Needed: the shaft of a direct-drive drone motor, 3,000 a year. Measure down from the top face of the rotor's cap.

- The aluminium cap is 7 mm thick, with a 15 mm bore. The propeller is screwed to the cap, so driving torque does not pass through the shaft.
- The propeller's hub lies on the cap and has a recess of 19.14 mm, 2.5 mm deep, which needs centring.
- Two bearings with 12 mm bores lie at 10 to 16 mm and 34 to 40 mm. The shaft must slide into them at assembly.
- A wave spring, 12.3 × 15.8 mm, sits between 7 and 10 mm down and presses the upper inner ring with 40 N.
- A 9 mm retaining clip, 1.1 mm thick, goes under the lower bearing.
- The propeller pulls up with 150 N at up to 4,000 rpm, outdoors.

Thrust is the main load, and I don't want it to hang on a press fit. The shaft goes in from above with a head 19 mm across and 2 mm high lying on the cap, so the cap lifts the shaft by its head, and the clip at the other end lifts the bearing. The same head centres the propeller's hub.

The seat is 15.04 mm, pressed 0.04 mm tight into the cap. Below it the shaft steps down to 11.99 mm, which slides through both bearings, and the step gives the spring most of its upper face. The clip's groove is 9 mm across at its root. It carries the thrust and the spring's 40 N, which also pushes the shaft up against the clip: 190 N on 64 mm² is 3.0 MPa.

I use 420 stainless because it hardens and resists rust. It is turned with stock on the seats, hardened, then ground, so that bearing fit and press fit are both held after heat treatment. A 0.6 mm chamfer leads it into the bearings.

CAD program (OpenSCAD, mm):

```openscad
// Motor shaft. z points up, and the top face of the rotor's cap, here called the bell, lies at z = 45.

$fn = 96;

LOWER_BEARING_Z = 5;
BELL_TOP = 45;
BELL_CEILING = 38;
JOURNAL_D = 11.99;  // slides in the bearings
SHAFT_SEAT_D = 15;
SHAFT_PRESS = 0.04;
SHAFT_HEAD = [19, 2];  // diameter, height
SHAFT_END = 1;
CLIP_GROOVE = [9, 1.15];  // diameter, width

// (radius, height) up the shaft. Its seat is pressed into the bell.
function shaft_profile() =
    let (
        journal = JOURNAL_D / 2,
        seat = (SHAFT_SEAT_D + SHAFT_PRESS) / 2,
        shoulder = BELL_CEILING,
        groove = LOWER_BEARING_Z - CLIP_GROOVE[1],
        head = SHAFT_HEAD[0] / 2,
        top = BELL_TOP + SHAFT_HEAD[1]
    )
    [
        [journal - 0.6, SHAFT_END],
        [journal, SHAFT_END + 0.6],
        [journal, groove],
        [CLIP_GROOVE[0] / 2, groove],
        [CLIP_GROOVE[0] / 2, LOWER_BEARING_Z],
        [journal, LOWER_BEARING_Z],
        [journal, shoulder],
        [seat - 0.3, shoulder],
        [seat, shoulder + 0.5],
        [seat, BELL_TOP],
        [head, BELL_TOP],
        [head, top - 0.4],
        [head - 0.4, top]
    ];

// A solid of revolution from (radius, height) points.
module spun(points) {
    rotate_extrude()
        polygon(points);
}

module shaft() {
    spun(concat(
        [[0, SHAFT_END]],
        shaft_profile(),
        [[0, BELL_TOP + SHAFT_HEAD[1]]]
    ));
}

shaft();
```
